Design the contact for the odd pins of an RJ45 jack: four per jack, 8,000,000 a year. Datum: the board's underside, z up, y rearward from the front face of the holder's frame; the holder's head, which grips the contact, reaches 2.4 further forward.

The tail is soldered in a 0.8 hole at y = −1.43 through a 1.6 board. Plastic grips the contact down to z = −1.4; below that it is free. Its own row repeats every 2.04 mm, and another row runs halfway between, 1.45 further back. From z = −7.9 to −12.4 it moves in a lane 0.6 wide. Its tip rests behind a bar whose rear face is at y = 0.48, below z = −13.9.

Plug blades come to rest at y = −0.96 to −0.70, near z = −10.7, and the holder gives 0.03. I want 1 N or more at every plug, no set, 750 matings and 1.5 A.

The travel is small, so the force has to come from stiffness and preload. The crest stands at y = −1.35 and is pressed back 0.36 to 0.62. I use CuSn8 strip of spring temper, 0.45 thick, stamped, formed and plated with gold over nickel. Overbending by 1.6 degrees gives about 0.24 of preload against the bar. At an estimated 1.8 N/mm that makes 1.07 to 1.54 N.

The root is 1.05 wide, which the 2.04 row spacing allows, and tapers to 0.45 at z = −6.2. At the anchor 1.54·9.35/(0.91·0.45²/6) is about 470 MPa, and about the same where the taper ends, so the whole length works.

All bends lie in one plane with 1.35 inside radius, three thicknesses. A jog at the root brings the tail forward to its hole. The sloping front of the crest lets the plug ride up.

The part in FreeCAD (millimetres):

```python
"""Front spring contact."""

import math

import FreeCAD as App
import Part
from FreeCAD import Vector

FRAME_D = 4.4
APRON_Y = (-0.4, 0.5)
CONTACT_W = 0.45
CONTACT_T = 0.45
BEND_R = 1.35
STAGGER, TAIL_Z, TIP_Z = APRON_Y[1] + CONTACT_T / 2, 2.1, -15.45
JOG = [(-0.7, TAIL_Z), (-0.7, -0.95), (0, -2.2)]  # inside the head, it brings the tail forward to its hole
FRONT_PATH = [*[(y - STAGGER, z) for y, z in JOG], (-STAGGER, -4.9), (0.45, -8.6), (-1.6, -10.5), (0.7, -14), (0.7, TIP_Z)]  # it leans back into its lane
ROOT_W, TAPER_Z = 1.05, -6.2  # each tapers from a wide root in the head, so that it bends evenly
CONTACT_HALF = [(CONTACT_W / 2, TAIL_Z), (CONTACT_W / 2, 0), (ROOT_W / 2, 0), (CONTACT_W / 2, TAPER_Z), (CONTACT_W / 2, TIP_Z)]


def mirrored(half):
    """The whole of a symmetric outline."""
    return half + [(-u, v) for u, v in half[::-1]]


def rounded(points, radius):
    """An open wire through the points, with its corners rounded."""
    edges = []
    start = points[0]
    for before, corner, after in zip(points, points[1:], points[2:]):
        u = (before - corner).normalize()
        v = (after - corner).normalize()
        half_angle = u.getAngle(v) / 2
        reach = radius / math.tan(half_angle)
        middle = corner + (u + v).normalize() * (radius / math.sin(half_angle) - radius)
        arc_start, arc_end = corner + u * reach, corner + v * reach
        edges.append(Part.LineSegment(start, arc_start).toShape())
        edges.append(Part.Arc(arc_start, middle, arc_end).toShape())
        start = arc_end
    edges.append(Part.LineSegment(start, points[-1]).toShape())
    return Part.Wire(edges)


path = [Vector(0, y, z) for y, z in FRONT_PATH]
line = rounded(path, BEND_R + CONTACT_T / 2)
corners = [Vector(x, -1.5 * FRAME_D, z) for x, z in mirrored(CONTACT_HALF)]
outline = Part.Face(Part.makePolygon(corners + corners[:1])).extrude(Vector(0, 3 * FRAME_D, 0))

section = Part.makePlane(2 * ROOT_W, CONTACT_T, path[0] - Vector(ROOT_W, CONTACT_T / 2, 0)).OuterWire
contact = line.makePipeShell([section], True, False).common(outline)

result = contact
Part.show(result)
```
